Rear plate of a servo motor: it holds the rear bearing and the resolver. z runs rearward from the housing's rear face, +Y is up.
- Housing: 79 mm bore, 6.5 mm deep; 89 mm square outline, corners on a 109 mm circle; M2.5 countersunk screws at (±31.7, ±39.6), 3 mm dowel at (39.6, 31.7). O-ring 76 × 1.5 mm.
- Bearing: 32 × 10 mm from z = −10, sliding; spring room 2 mm behind it; 90 N across and 90 N along the axis.
- Resolver: 36.83 mm, seated at z = 4.5, rim 2.36 mm thick; M3 clamps at radius 22.5 mm, at 30°, 150° and 270°.
- Guard: M3 at (±31, 0). Earth: M4 at (−15, 26.5). Grommet: 11 mm hole at (0, 29.2), web 3 mm.
- Cover: face at z = 2.4, M4 on a 97 mm circle, 1.5 mm gasket round a cross-shaped opening 82.6 mm long with 50 mm arms.
- 4,000 a year.

So many bosses and seats on a thin plate call for pressure die casting, here in A380, with only the working faces machined.

The web is 3 mm thick, as the grommet needs. A hub 39 mm across leaves 3.5 mm round the bearing, ample for 90 N. Its bore is 32.01 mm so the outer ring can slide under the spring. The spigot is 78.95 mm, and its groove, 76.6 mm at the bottom, squeezes the O-ring by 0.3 mm.

All screw bosses end level with the top of the resolver's rim, at z = 6.86. Inside radius 25 mm they are turned 0.5 mm lower, so each clamp bridges from rim to boss and grips even if the rim's thickness varies.

The cover lands metal to metal on four corner lands. The gasket's track is milled 1.15 mm below them, so squeeze depends on the sheet's thickness and one milled depth, and not on screw torque. Four tapered pegs centre the cover.

CAD program (FreeCAD, mm):

```python
"""Bearing plate."""

import math
import FreeCAD as App
import Part
from FreeCAD import Vector

BODY, BODY_CORNER_D, HOUSING_L = 89, 109, 153
STOCK = 0.5
LEAD_IN = 0.5
ROOT_R = 0.5
SPIGOT_D = 79
SPIGOT_L = 6
COVER_PCD = 97
PLATE_SCREW_X = 31.7
PLATE_SCREW_Y = 39.6
DOWEL_D = 3
DOWEL_XY = (PLATE_SCREW_Y, PLATE_SCREW_X)
REAR_BEARING = (12, 32, 10)
REAR_BEARING_AT = 143
WAVE_ROOM = 2
RESOLVER_AT = 157.5
RESOLVER_D = 36.83
RESOLVER_RIM = 2.36
CLAMP_R = 22.5
CLAMP_ANGLES = (30, 150, 270)
HEEL_R, CLAMP_GAP = 25, 0.5  # a clamp bridges from the resolver's rim to a heel on its boss, so it bears on any rim within 0.3
PLATE_RIM_T, LAND_Z = 1.6, 2.4  # the cover is screwed down on four corner lands
TRACK_DEPTH, TRACK_INSIDE = 1.15, 0.1  # the gasket's track is milled with the lands, to 0.03: sheet of 1.3 to 1.7 is squeezed by 0.12 to 0.58
SINK_D, SINK_DEPTH = 5.6, 0.1  # ISO 10642 M2.5, its head just under the land
PLATE_WEB_T, PLATE_HUB_D, SPIGOT_BORE_D, PLATE_HOLE_D = 3, 39, 73.4, 22
BOSS_H, RESOLVER_BOSS_D, SCREW_BOSS_D = RESOLVER_AT + RESOLVER_RIM - HOUSING_L, 43, 8
O_GROOVE_D = 76.6
O_GROOVE_W = 2.1
O_GROOVE_Z = -3.1
GROMMET_R = 29.2
GROMMET_HOLE_D = 11
EARTH_XY = (-15, 26.5)
GUIDE_R, GUIDE_D, GUIDE_H = 35.1, 5, 4  # pegs that centre the cover
GUARD_SCREW_X = 31
CROSS_L = 87.6
CROSS_W = 55
COVER_R = 3.5
COVER_WALL, COVER_INNER_R = 2.5, 1.5
OPENING = (CROSS_L - 2 * COVER_WALL, CROSS_W - 2 * COVER_WALL)
COVER_GASKET_W = 3
GASKET_SPREAD = 0.5
Z_AXIS = Vector(0, 0, 1)


def tan(degrees):
    return math.tan(math.radians(degrees))


def polar(r, degrees):
    return r * math.cos(math.radians(degrees)), r * math.sin(math.radians(degrees))


def corners(x, y):
    return [(x, y), (-x, y), (-x, -y), (x, -y)]


COVER_SCREWS = corners(*polar(COVER_PCD / 2, 45))
PLATE_SCREWS = corners(PLATE_SCREW_X, PLATE_SCREW_Y)
CLAMP_SCREWS = [polar(CLAMP_R, a) for a in CLAMP_ANGLES]
GUARD_SCREWS = [(GUARD_SCREW_X, 0), (-GUARD_SCREW_X, 0)]


def turned(*outline):
    """A solid of revolution about Z, from its outline as (diameter, z)."""
    points = [Vector(d / 2, 0, z) for d, z in outline]
    face = Part.Face(Part.makePolygon(points + [points[0]]))
    return face.revolve(Vector(0, 0, 0), Z_AXIS, 360)


def tapered_block(length, width, height, grow, z):
    """A block centred on Z, each of its sides moved out by grow at the top."""
    a, b = length / 2, width / 2
    block = Part.makeWedge(-a, 0, -b, -b - grow, -a - grow, a, height, b, b + grow, a + grow)
    block.Placement = App.Placement(Vector(0, 0, z), App.Rotation(Vector(1, 0, 0), 90))
    return block


def cross_points(length, width):
    a, b = length / 2, width / 2
    return [(a, b), (b, b), (b, a), (-b, a), (-b, b), (-a, b), (-a, -b), (-b, -b), (-b, -a), (b, -a), (b, -b), (a, -b)]


def opening_corners(grow=0.0):
    """The cover's opening, grown all round: its corners, each with its radius."""
    points = cross_points(*[size + 2 * grow for size in OPENING])
    return [((x, y), COVER_R + COVER_WALL - grow if abs(x) == abs(y) else COVER_INNER_R + grow) for x, y in points]


def opening(grow, z):
    rounded = opening_corners(grow)
    points = [Vector(x, y, z) for (x, y), _ in rounded]
    arcs = []
    for i, (_, radius) in enumerate(rounded):
        corner = points[i]
        start = corner + (points[i - 1] - corner).normalize() * radius
        end = corner + (points[(i + 1) % len(points)] - corner).normalize() * radius
        centre = start + end - corner
        middle = centre + (corner - centre).normalize() * radius
        arcs.append((start, middle, end))
    edges = []
    for i, (start, middle, end) in enumerate(arcs):
        edges.append(Part.Arc(start, middle, end).toShape())
        edges.append(Part.LineSegment(end, arcs[(i + 1) % len(arcs)][0]).toShape())
    return Part.Face(Part.Wire(edges))


WEB_Z = PLATE_RIM_T - PLATE_WEB_T
HUB_Z = REAR_BEARING_AT - HOUSING_L
WAVE_SEAT_Z = HUB_Z + REAR_BEARING[2] + WAVE_ROOM
RESOLVER_SEAT_Z = RESOLVER_AT - HOUSING_L


def plate_casting():
    """The bearing plate as cast, with stock on its seats and lands. The dies part at the rim's front face."""
    top, lean = BOSS_H + STOCK, tan(4)
    spigot, hub = -SPIGOT_L - STOCK, HUB_Z - STOCK
    bore, seat, hole = REAR_BEARING[1] - 0.6, RESOLVER_D - 2 * STOCK, PLATE_HOLE_D
    front = turned((SPIGOT_D + 1.6, -STOCK), (SPIGOT_D + 0.8, spigot), (SPIGOT_BORE_D + 0.8, spigot), (SPIGOT_BORE_D, WEB_Z), (PLATE_HUB_D + 1.2, WEB_Z),
                   (PLATE_HUB_D, hub), (0, hub), (0, -STOCK))
    hollow = turned((0, hub), (bore, hub), (bore - 2 * (WAVE_SEAT_Z - hub) * tan(3), WAVE_SEAT_Z - STOCK), (hole, WAVE_SEAT_Z - STOCK),
                    (hole + 0.6, RESOLVER_SEAT_Z + STOCK), (seat - 0.4, RESOLVER_SEAT_Z + STOCK), (seat, top), (0, top))
    rim_t = PLATE_RIM_T + STOCK
    rim = Part.makeBox(BODY, BODY, rim_t, Vector(-BODY / 2, -BODY / 2, -STOCK))
    rim = rim.common(Part.makeCylinder(BODY_CORNER_D / 2, rim_t, Vector(0, 0, -STOCK)))

    # the seams of the joined bosses are turned to lie inside one another
    rise = top - PLATE_RIM_T
    boss = Part.makeCone(RESOLVER_BOSS_D / 2, RESOLVER_BOSS_D / 2 - rise * lean, rise, Vector(0, 0, PLATE_RIM_T))
    boss.rotate(Vector(0, 0, 0), Z_AXIS, CLAMP_ANGLES[0])
    bosses = [boss]
    for x, y in CLAMP_SCREWS + GUARD_SCREWS + [EARTH_XY]:
        boss = Part.makeCone(SCREW_BOSS_D / 2 + rise * lean, SCREW_BOSS_D / 2, rise, Vector(x, y, PLATE_RIM_T))
        boss.rotate(Vector(x, y, 0), Z_AXIS, math.degrees(math.atan2(y, x)) + 180)
        bosses.append(boss)
    plate = rim.multiFuse([front] + bosses).cut(hollow).removeSplitter()

    def level(z):
        return [e for e in plate.Edges if all(abs(v.Z - z) < 0.01 for v in e.Vertexes)
                and PLATE_HOLE_D + 2 < 2 * math.hypot(e.Vertexes[0].X, e.Vertexes[0].Y) < BODY - 1]

    roots = [e for z in (WEB_Z, -STOCK, PLATE_RIM_T, WAVE_SEAT_Z - STOCK, RESOLVER_SEAT_Z + STOCK) for e in level(z)]
    plate = plate.makeFillet(ROOT_R, roots)

    guides = [Part.makeCone(GUIDE_D / 2, GUIDE_D / 2 - GUIDE_H * tan(10), GUIDE_H, Vector(*polar(GUIDE_R, a), PLATE_RIM_T))
              for a in (45, 135, 225, 315)]

    land_edge = OPENING[1] / 2 + COVER_GASKET_W
    land_h = LAND_Z + STOCK - PLATE_RIM_T
    draft = land_h * tan(5)
    lands = tapered_block(BODY, BODY, land_h, -draft, PLATE_RIM_T)
    lands = lands.common(Part.makeCone(BODY_CORNER_D / 2, BODY_CORNER_D / 2 - draft, land_h, Vector(0, 0, PLATE_RIM_T)))
    lands = lands.cut(tapered_block(BODY + 2, 2 * land_edge, land_h, draft, PLATE_RIM_T))
    lands = lands.cut(tapered_block(2 * land_edge, BODY + 2, land_h, draft, PLATE_RIM_T))
    return plate.multiFuse(guides + lands.Solids).removeSplitter()


def plate_spigot_cut():
    """Spigot and rim face, as (diameter, z)."""
    d = SPIGOT_D - 0.05  # f7, in the H7 seat: 0.03 to 0.09 of play
    return [(d - 2 * LEAD_IN, -SPIGOT_L), (d, LEAD_IN - SPIGOT_L), (d, 0), (BODY_CORNER_D + 2, 0)]


def plate_bearing_bore():
    d = REAR_BEARING[1] + 0.01  # H7: the outer ring slides
    return [(d + 2 * LEAD_IN, HUB_Z), (d, HUB_Z + LEAD_IN), (d, WAVE_SEAT_Z)]


def plate_resolver_bore():
    """The heels of the clamps, the relief under them, and the resolver's pilot."""
    d, relief = RESOLVER_D + 0.03, BOSS_H - CLAMP_GAP
    return [(2 * HEEL_R, BOSS_H), (2 * (HEEL_R - CLAMP_GAP), relief), (d + 0.6, relief), (d, relief - 0.3), (d, RESOLVER_SEAT_Z)]


casting = plate_casting()
spigot = turned((SPIGOT_BORE_D - 1, -SPIGOT_L), *plate_spigot_cut(), (BODY_CORNER_D + 2, HUB_Z), (SPIGOT_BORE_D - 1, HUB_Z))
bearing_bore = turned((0, HUB_Z - 1), (PLATE_HUB_D + 2, HUB_Z - 1), (PLATE_HUB_D + 2, HUB_Z), *plate_bearing_bore(), (0, WAVE_SEAT_Z))
resolver_bore = turned((0, BOSS_H), *plate_resolver_bore(), (0, RESOLVER_SEAT_Z))

plate = casting.cut(Part.makeCylinder(BODY_CORNER_D / 2 + 1, 2 * STOCK, Vector(0, 0, BOSS_H)))
for cutter in (spigot, bearing_bore, resolver_bore):
    plate = plate.cut(cutter)

# lands and gasket track
track_z = LAND_Z - TRACK_DEPTH
track_outside = opening(COVER_GASKET_W + GASKET_SPREAD, track_z).extrude(Vector(0, 0, TRACK_DEPTH))
track_inside = opening(-TRACK_INSIDE, track_z).extrude(Vector(0, 0, TRACK_DEPTH + 2 * STOCK))
facing = Part.makeCylinder(BODY_CORNER_D / 2 + 1, 2 * STOCK, Vector(0, 0, LAND_Z))
plate = plate.cut(facing.fuse(track_outside).cut(track_inside))

# O-ring groove
groove_base = Vector(0, 0, O_GROOVE_Z - O_GROOVE_W / 2)
groove = Part.makeCylinder(SPIGOT_D / 2 + 1, O_GROOVE_W, groove_base)
plate = plate.cut(groove.cut(Part.makeCylinder(O_GROOVE_D / 2, O_GROOVE_W, groove_base)))

for places, d in ((COVER_SCREWS, 4.5), (PLATE_SCREWS, 2.9), (CLAMP_SCREWS + GUARD_SCREWS, 3), ([EARTH_XY], 4), ([DOWEL_XY], DOWEL_D + 0.1), ([(0, GROMMET_R)], GROMMET_HOLE_D)):
    for x, y in places:
        plate = plate.cut(Part.makeCylinder(d / 2, BOSS_H - HUB_Z + 2, Vector(x, y, HUB_Z - 1)))

sink_r = SINK_D / 2 + SINK_DEPTH
for x, y in PLATE_SCREWS:
    plate = plate.cut(Part.makeCone(1, sink_r, sink_r - 1, Vector(x, y, LAND_Z - sink_r + 1)))

result = plate.removeSplitter()
Part.show(result)
```
